- Holds the fixed lower pivot of a levelling link on a robot's turret. Its position decides whether the load hangs level.
- Datum: a flat pad on the turret, directly below the pin axis. Sideways sizes are from the bracket face that meets the link.
- Pin axis: 247 mm above the pad. The pin is 60 mm across with a 90 × 4 mm head. A groove 12 mm wide and 2 mm deep runs round it, centred 30 mm from the head. It needs 60 mm of support and must be locked.
- Link eye: 60 mm wide, running 2 mm outside that face.
- Pad: from 40 mm ahead to 146 mm behind the pin, and 21 to 116 mm sideways. An opening goes through it, 49 to 94 mm behind and 39 to 94 mm sideways. Two of the turret's screws are tightened through it before the bracket goes on, so the bracket may cover it. M16 threads 18 mm ahead, 28 and 117 mm behind, all 99 mm sideways; 10 mm dowel holes 5 and 78 mm behind, 105 mm sideways.
- Link pull: up to 9 kN, from 41° behind vertical round to level forward.
- The moving arm, leaning 41° back, passes 74 mm ahead of the pin axis. It meets its stop pads 2° further back, 59 mm ahead of the axis. The pads are 14 mm of polyurethane and press 212 mm from the arm's pivot; the pin is then 427 mm up the arm.
- 150 a year, indoors.

The pull works 247 mm above the pad and well outside the screws, so the bracket needs depth both ways. Ductile iron, sand-cast, gives a 52 mm thick blade that flows into the pin lug without a weld. A slot takes metal from its middle.

The lug has a radius of about 54 mm, which clears the leaning arm by 20 mm, but by only 5 mm when the arm first meets its stop pads. Each millimetre that the pads give takes 427 / 212 = 2 mm off that, so 2.5 mm of squeeze closes the gap, and a hard stop may well reach it. This is open: measure the squeeze at the hardest stop's load, and if it comes near 2.5 mm, shim the pads so that they stop the arm sooner. Trimming the lug wouldn't help, as the link's eye beside it is just as large, but the lug mustn't grow on that side. It is bored to 60 mm over its full 60 mm width. A 94 mm recess sinks the pin's head, and an M10 set screw locks the pin.

The foot is 27 mm high. Its three M16 heads bear on spot-faced seats with 26 mm of iron beneath.

One dowel hole is round and fixes the position. The other is a 12 × 10 mm slot along the line between the dowels, so it only stops rotation, and the two pieces needn't match in hole spacing to a hundredth. Both are blind, so the dowels can't work out.

CAD program (build123d, mm):

```python
"""Link bracket, drawn where it stands on the robot.

Ahead is -x, sideways from the link is +y, and z is the height above the floor.
The brief's datum lies at x = 70 (pin axis), y = -140 (face that meets the link) and z = 688 (pad).
"""

import math
from dataclasses import dataclass
from functools import cache
from build123d import *

SHOULDER_X, SHOULDER_Z = -315, 710
REAR_PIN = (385, 225)
BRACKET_PIN = (SHOULDER_X + REAR_PIN[0], SHOULDER_Z + REAR_PIN[1])
LINK_Y = -172
DRAFT = math.tan(math.radians(1.5))
STOCK = 3  # on the machined faces and seats of a casting
LEAD = 0.8  # lead-in chamfer of seats
EDGE_BREAK = 0.4  # on the cut edges that a hand meets
PITCH = {4: 0.7, 5: 0.8, 6: 1, 8: 1.25, 10: 1.5, 12: 1.75, 16: 2}
CLEARANCE = {3: 3.4, 4: 4.5, 5: 5.5, 6: 6.6, 8: 9, 10: 11, 12: 13.5, 16: 17.5, 20: 24}
SINK = {4: 8, 5: 10, 6: 11, 8: 15, 10: 18, 12: 20, 16: 26}  # counterbores for the heads of cap screws
UP = (0, 0, 1)
DOWN = (0, 0, -1)
NEAR = (0, -1, 0)
FAR = (0, 1, 0)


def polar(r, angle, centre=(0, 0)):
    return (centre[0] + r * math.cos(math.radians(angle)), centre[1] + r * math.sin(math.radians(angle)))


def grid(us, vs):
    return [(u, v) for u in us for v in vs]


def rectangle(u0, u1, v0, v1, r):
    return [(u0, v0, r), (u1, v0, r), (u1, v1, r), (u0, v1, r)]


def centred(size, r, at=(0, 0)):
    return rectangle(at[0] - size[0] / 2, at[0] + size[0] / 2, at[1] - size[1] / 2, at[1] + size[1] / 2, r)


EYE_R, EYE_WIDTH, EYE_GAP = 54, 60, 2
LINK_SEAL = (60, 80, 8)
LOCK_SCREW, LOCK_GROOVE = (10, 25), (12, 2)  # the set screw's thread and length; width and depth of the pin's groove that it enters
LINK_FAR = LINK_Y + EYE_WIDTH / 2
LUG_NEAR, LUG_FAR = LINK_FAR + EYE_GAP, LINK_FAR + EYE_GAP + EYE_WIDTH  # the lug's face toward the link, and the seat of the pin's head
BEAM_Y = (-120, -23)
BEAM_Z = (598, 688)
BLADE_Y, BRACKET_FOOT, PIN_HEAD_ROOM = (-120, -68), 27, 94
BLADE = [(38, BEAM_Z[1] - STOCK, 0), (205, BEAM_Z[1] - STOCK, 0), (200, 820, 380), (110, 960, 10), (20, 935, 10), (52, 810, 400)]
BLADE_SLOT = [(108, 718, 7), (140, 718, 7), (136, 795, 200), (104, 860, 8), (81, 849, 8), (107, 790, 180)]
BRACKET_SCREWS, BRACKET_DOWELS = grid((52, 98, 187), (-41,)), grid((75, 148), (-35,))
DOWEL, DOWEL_SUNK, DOWEL_SLOT = (10, 32), 15, 12  # one dowel places the bracket; the other stands in a slot along the line between them, and only keeps it from turning


def side(y):
    return Plane.XZ.offset(-y)


def level(z):
    return Plane.XY.offset(z)


def on_y(y, spots, centre=(0, 0)):
    return [(centre[0] + u, y, centre[1] + v) for u, v in spots]


def on_z(z, spots, centre=(0, 0)):
    return [(centre[0] + u, centre[1] + v, z) for u, v in spots]


def outline(corners, inset=0.0):
    """The face within rounded corners, or a circle, drawn in by inset."""
    if not isinstance(corners, list):
        return Face(Wire.make_circle(corners[2] - inset, Plane((corners[0], corners[1], 0))))
    points = [Vector(u, v) for u, v, _ in corners]
    hand = math.copysign(1, sum(a.cross(b).Z for a, b in zip(points, points[1:] + points[:1])))
    bends = []
    for k, (point, (_, _, r)) in enumerate(zip(points, corners)):
        into, out = (point - points[k - 1]).normalized(), (points[(k + 1) % len(points)] - point).normalized()
        turn = math.atan2(into.cross(out).Z, into.dot(out))
        inward = (out - into).normalized()
        point += inward * (inset * hand * math.copysign(1, turn) / math.cos(turn / 2))
        r = r and max(r - inset * hand * math.copysign(1, turn), 1)
        run = r * abs(math.tan(turn / 2))
        bends.append((point - into * run, point + inward * (r / math.cos(turn / 2) - r), point + out * run, out, r))
    edges = []
    for (start, middle, end, out, r), following in zip(bends, bends[1:] + bends[:1]):
        if (following[0] - end).dot(out) <= 0:
            raise ValueError(f"two corner radii overlap near {end}")
        if r:
            edges.append(Edge.make_three_point_arc(start, middle, end))
        edges.append(Edge.make_line(end, following[0]))
    return Face(Wire(edges))


def slab(corners, a, b, edge=4, parting=None, plane=side, draft=DRAFT, inset=0):
    """A cast body between the levels a and b: widest at the parting, drafted away from it, its two rims rounded by edge (one radius, or one for each)."""
    parting = (a + b) / 2 if parting is None else min(max(parting, min(a, b)), max(a, b))
    with BuildPart() as body:
        loft([plane(h) * outline(corners, inset + draft * abs(h - parting)) for h in dict.fromkeys((a, parting, b) if draft else (a, b))], ruled=True)
        for h, r in zip((a, b), edge if isinstance(edge, tuple) else (edge, edge)):
            if r:
                fillet(rim(body.part, plane(h)), r)
    return body.part


def rim(shape, plane):
    """The edges of a shape that lie in a plane."""
    return [e for e in shape.edges() if all(abs(plane.to_local_coords(e @ t).Z) < 1e-4 for t in (0, 0.5, 1))]


def window(corners, a, b, parting=None, plane=side):
    """The sand that forms a through opening: narrowest at the parting."""
    return slab(corners, a, b, 0, parting, plane, -DRAFT)


def prism(corners, a, b, plane=side, edge=0):
    return slab(corners, a, b, edge, plane=plane, draft=0)


def turned(profile):
    """The solid of a profile (r, z) or (r, z, radius) about Z. A negative radius is a chamfer."""
    points, corners = [Vector(corner[:2]) for corner in profile], []
    for k, (u, v, r, *_) in enumerate((*corner, 0) for corner in profile):
        ends = [points[k] + (points[k] - points[j % len(points)]).normalized() * r for j in (k - 1, k + 1)]
        corners += [(end.X, end.Y, 0) for end in ends] if r < 0 else [(u, v, r)]
    with BuildPart() as body:
        revolve(Plane.XZ * outline(corners), Axis.Z)
    return body.part


@dataclass(frozen=True)
class Cut:
    """A row of a piece's machining table. at: points on the finished face; out: the way out of the metal.

    kind: "face" (takes the stock off a round pad, or off a w x h one), "bore", "seat" (a bore to H7, with a lead-in),
    "mouth" (the lead-in at a seat's other end), "groove", "slot", "drill", "ream", "sink" (flat-bottomed), "tap", "rim" (breaks the edge round a pad) or "lip" (that round a hole).
    hollow: the diameter that is already open. sunk: the depth of a thread's countersink. span: the angles between which such an edge stands free.
    """
    name: str
    kind: str
    at: list
    out: tuple
    d: object
    depth: float = 0
    hollow: float = 0
    above: float = 0
    pitch: float = 0
    through: bool = False
    sunk: float = 0
    span: tuple = ()

    @property
    def lead(self):
        return self.pitch or PITCH[self.d]

    @property
    def tap_drill(self):
        return round(self.d - self.lead + 0.01, 1)

    @property
    def drilled(self):
        return self.depth + (0 if self.through else 3 * self.lead if self.kind == "tap" else 2 * (self.kind == "ream"))


def face(name, at, out, d, hollow=0, above=STOCK + 1):
    return Cut(name, "face", at, out, d, 0, hollow, above)


def seat(name, at, out, d, depth, hollow=None):
    return Cut(name, "seat", at, out, d, depth, d - 2 * STOCK - 2 if hollow is None else hollow)


def bore(name, at, out, d, depth, hollow=None, above=0):
    return Cut(name, "bore", at, out, d, depth, d - 2 * STOCK - 2 if hollow is None else hollow, above)


def drill(name, at, out, d, depth, through=True, above=0):
    return Cut(name, "drill", at, out, d, depth, above=above, through=through)


def sink(name, at, out, d, depth, above=0):
    return Cut(name, "sink", at, out, d, depth, above=above)


def tap(name, at, out, d, depth, through=False, pitch=0, above=0, sunk=0):
    return Cut(name, "tap", at, out, d, depth, pitch=pitch, through=through, above=above, sunk=sunk)


def ream(name, at, out, d, depth, through=False):
    return Cut(name, "ream", at, out, d, depth, through=through)


def rim_break(name, at, out, d, room=2, span=()):
    """room: how far under the face the chamfer mill's point may go."""
    return Cut(name + ", break the edge", "rim", at, out, d, room, span=span)


def lip_break(name, at, out, d, room=2, span=()):
    return Cut(name + ", break the edge", "lip", at, out, d, room, span=span)


def drafted(size, height):
    """What is left of a boss's width at this height over its parting."""
    return round(size - 2 * DRAFT * abs(height), 1)


def lock_thread(pin, y, angle):
    """The thread of the set screw that holds a link pin in its lug."""
    return tap("pin set screw", on_y(y, [polar(EYE_R + 1, angle, pin)]), on_y(0, [polar(1, angle)])[0], LOCK_SCREW[0], EYE_R + 1 - LINK_SEAL[0] / 2 + LOCK_GROOVE[1], True, above=1)


def edge_chip(cut):
    """What the chamfer mill takes off a rim or a lip; it runs on a little into the air at both ends."""
    inset, low = 2 * EDGE_BREAK, -2 * EDGE_BREAK
    with BuildPart() as chip:
        if isinstance(cut.d, tuple):
            pad = centred(cut.d[:2], cut.d[2])
            extrude(level(low) * outline(pad, -EDGE_BREAK / 2), EDGE_BREAK - low, UP)
            loft([level(low) * outline(pad, -EDGE_BREAK), level(EDGE_BREAK) * outline(pad, inset)], ruled=True, mode=Mode.SUBTRACT)
        else:
            r, way, (start, end) = cut.d / 2, 1 if cut.kind == "rim" else -1, cut.span or (0, 360)
            section = [(r - way * inset, EDGE_BREAK, 0), (r + way * EDGE_BREAK, EDGE_BREAK, 0), (r + way * EDGE_BREAK, low, 0)]
            revolve(Plane.XZ.rotated((0, 0, start)) * outline(section), Axis.Z, end - start)
    return chip.part


def machine(cuts):
    """Takes the rows of a machining table off the part that is being built."""
    for cut in cuts:
        if cut.kind in ("rim", "lip"):
            tool = edge_chip(cut)
        elif cut.kind == "slot":
            with BuildSketch(mode=Mode.PRIVATE) as slot:
                SlotOverall(*cut.d)
            tool = extrude(slot.sketch, cut.depth, DOWN, mode=Mode.PRIVATE)
        elif isinstance(cut.d, tuple):
            w, h, r = (*cut.d, 10)[:3]
            tool = extrude(outline(rectangle(-w / 2, w / 2, -h / 2, h / 2, r)), cut.above, UP, mode=Mode.PRIVATE)
        else:
            r, inner = cut.d / 2, cut.hollow / 2 * (cut.kind == "groove")
            steps = {"seat": [(r + LEAD, 0), (r, -LEAD), (r, -cut.depth)], "mouth": [(r + LEAD, 0), (r - LEAD, -2 * LEAD)]}.get(cut.kind, [(r, cut.above), (r, -cut.depth)])
            if cut.sunk:
                steps[:1] = [(r + cut.sunk + cut.above, cut.above), (r, -cut.sunk)]
            if cut.drilled > cut.depth:
                core = cut.tap_drill / 2 if cut.kind == "tap" else r - 0.1
                steps += [(core, -cut.depth), (core, -cut.drilled)]
            tool = turned([(inner, steps[0][1]), *steps, (inner, steps[-1][1])])
        with Locations(*[flat_on(point, cut.out) for point in cut.at]):
            add(tool, mode=Mode.SUBTRACT)


def flat_on(point, out):
    """A place on a face, with its x along the piece's x (along y on faces that look along x)."""
    x = Vector(0, 1, 0) if abs(out[0]) > 0.99 else Vector(1, 0, 0)
    return Plane(point, x_dir=x - Vector(out).normalized() * x.dot(Vector(out).normalized()), z_dir=out).location


@cache
def bracket_casting():
    parting = sum(BLADE_Y) / 2
    with BuildPart() as bracket:
        add(prism([(u, v - 20 * (r == 0), r or 14) for u, v, r in BLADE], *BLADE_Y, edge=0) & slab([(u, v - 20 * (r == 0), r or 14) for u, v, r in BLADE], *BLADE_Y, 9))
        split(bisect_by=level(BEAM_Z[1] - STOCK), keep=Keep.TOP)
        add(slab(rectangle(32, 212, BEAM_Z[1] - STOCK - 1, BEAM_Z[1] + BRACKET_FOOT + 1, 3), BLADE_Y[0] + 16, BEAM_Y[1] - 2, (2, 2), parting, draft=DRAFT * 0.7))
        add(slab((*BRACKET_PIN, EYE_R), LUG_NEAR - STOCK, BLADE_Y[1] + 1, 0, parting))
        add(window(BLADE_SLOT, BLADE_Y[0] - 1, BLADE_Y[1] + 1), mode=Mode.SUBTRACT)
        add(window((*BRACKET_PIN, LINK_SEAL[0] / 2 - STOCK - 1), LUG_NEAR - 5, BLADE_Y[1] + 5, parting), mode=Mode.SUBTRACT)
    return bracket.part


BRACKET_CUTS = [
    face("lug, near face", on_y(LUG_NEAR, [BRACKET_PIN]), NEAR, 2 * EYE_R + 4, LINK_SEAL[0] - 10),
    rim_break("lug", on_y(LUG_NEAR, [BRACKET_PIN]), NEAR, drafted(2 * EYE_R, LUG_NEAR - sum(BLADE_Y) / 2)),
    bore("pin head room", on_y(BLADE_Y[1] + 1, [BRACKET_PIN]), FAR, PIN_HEAD_ROOM, BLADE_Y[1] + 1 - LUG_FAR, LINK_SEAL[0] - 10),
    lip_break("pin head room", on_y(BLADE_Y[1] + 1, [BRACKET_PIN]), FAR, PIN_HEAD_ROOM),
    seat("pin bore", on_y(LUG_FAR, [BRACKET_PIN]), FAR, LINK_SEAL[0], EYE_WIDTH + 1, LINK_SEAL[0] - 10),
    face("sole", [(122, sum(BEAM_Y) / 2, BEAM_Z[1])], DOWN, (192, 110), above=STOCK + 2),
    drill("screws", on_z(BEAM_Z[1], BRACKET_SCREWS), DOWN, CLEARANCE[16], BRACKET_FOOT + 2),
    ream("dowel", on_z(BEAM_Z[1], BRACKET_DOWELS[:1]), DOWN, DOWEL[0], DOWEL[1] - DOWEL_SUNK + 1),  # blind, so that the dowels are shut in
    Cut("dowel slot", "slot", on_z(BEAM_Z[1], BRACKET_DOWELS[1:]), DOWN, (DOWEL_SLOT, DOWEL[0]), DOWEL[1] - DOWEL_SUNK + 1),
    sink("screw seats", on_z(BEAM_Z[1] + BRACKET_FOOT - 1, BRACKET_SCREWS), UP, SINK[16], 0, 3),
    lock_thread(BRACKET_PIN, (LUG_NEAR + LUG_FAR) / 2, 60),
]
casting = bracket_casting()
cuts = BRACKET_CUTS

with BuildPart() as piece:
    add(casting)
    machine(cuts)

result = piece.part
```
